The robot sees through its eyes. Design the dark window that closes the left eye opening in front of a camera lens; 1,000 a year.

Datum: the centre of the lens's front face, x forward, y to the robot's left, z up. The lens is 14 mm across, its edge bevelled by 4 mm at 45°, which leaves a front face 6 mm across.

The opening is almond-shaped, with its middle at x = 4. Its rounded tips are about 28 mm apart, and it is about 12 mm high. It is turned 20° outward, to follow the face. Its side walls run straight, 23° downward from forward, and the window is inserted along them from the front and bonded.

It must not touch the lens, should look like an eyeball, and should disturb the picture as little as possible. Indoor stage light.

An eyeball's curve suits both the look and the camera. I cut the window from a spherical shell with a 30 mm outer and a 27 mm inner radius. Its even 3 mm thickness bends the view less than a flat-backed dome would.

The sphere's centre lies 24 mm behind the lens's front face and 7 mm toward the nose. On the lens axis the inner surface is then √(27² - 7²) - 24 = 2.1 mm ahead of the lens. The closest point is the rim of the lens's front face, on the side away from the nose, where 27 - √(24² + 10²) = 1.0 mm remains.

The edge follows the opening with 0.15 to 0.45 mm of room for dark adhesive, the most at the tips. Its sides run 23° downward, parallel to the opening's walls, so that it can slide straight in. A resin print of this size varies by about 0.1 mm: with 0.05 mm of room some windows would jam, with 0.15 mm they still go in.

Nothing in the opening stops the window, and about 1.2 mm too deep it would touch the lens. So I have it bonded before the face goes onto the head, while a jig behind the face holds it centred and at its depth until the adhesive has cured.

I print it in dark resin and leave it unpainted. The part is small, and at 1,000 a year printing avoids a mould for this hand of the shape. The risk is optical: layer marks may blur the picture, so surface finish and clarity need a test with the camera.

The part in CadQuery (millimetres):

```python
"""Left eye. The centre of the lens's front face lies at (76, 30, 151)."""

import math
import cadquery as cq


def polar(radius, angle, z=0):
    return cq.Vector(radius * math.cos(math.radians(angle)), radius * math.sin(math.radians(angle)), z)


EYE = cq.Vector(74, 30, 151)
EYELID = 80
EYE_SPLAY = 20
FACE_PULL = cq.Vector(math.cos(math.radians(23)), 0, -math.sin(math.radians(23)))


def eye_window(more=0):
    corners = [(-14 - 2 * more, -1.5), (0, -7 - more), (15 + 2 * more, 1.5), (-2, 8.5 + more)]
    outline = (
        cq.Sketch()
        .polygon(corners + corners[:1])
        .vertices("<X or >X")
        .fillet(0.6)
        .reset()
        .vertices("<Y")
        .fillet(16)
        .reset()
        .vertices(">Y")
        .fillet(12)
        .reset()
    )
    lid = cq.Plane(cq.Vector(EYELID, EYE.y, EYE.z) - FACE_PULL * 12, polar(1, 90 + EYE_SPLAY), polar(1, EYE_SPLAY))
    face = outline.faces().val().moved(lid.location)
    return cq.Workplane(obj=cq.Solid.extrudeLinear(face, FACE_PULL * 18))


def make_left_eye():
    """A smoked window in front of the lens. A jig behind the face sets its depth while it is bonded."""
    return (
        cq.Workplane("XY")
        .sphere(30)
        .cut(cq.Workplane("XY").sphere(27))
        .rotate((0, 0, 0), (0, 0, 1), 180)  # turns the seam away from the window
        .translate((EYE.x - 22, EYE.y - 7, EYE.z))
        .intersect(eye_window(-0.24), clean=False)  # leaves at least 0.15 all round, square to the opening's walls
    )


result = make_left_eye()
```
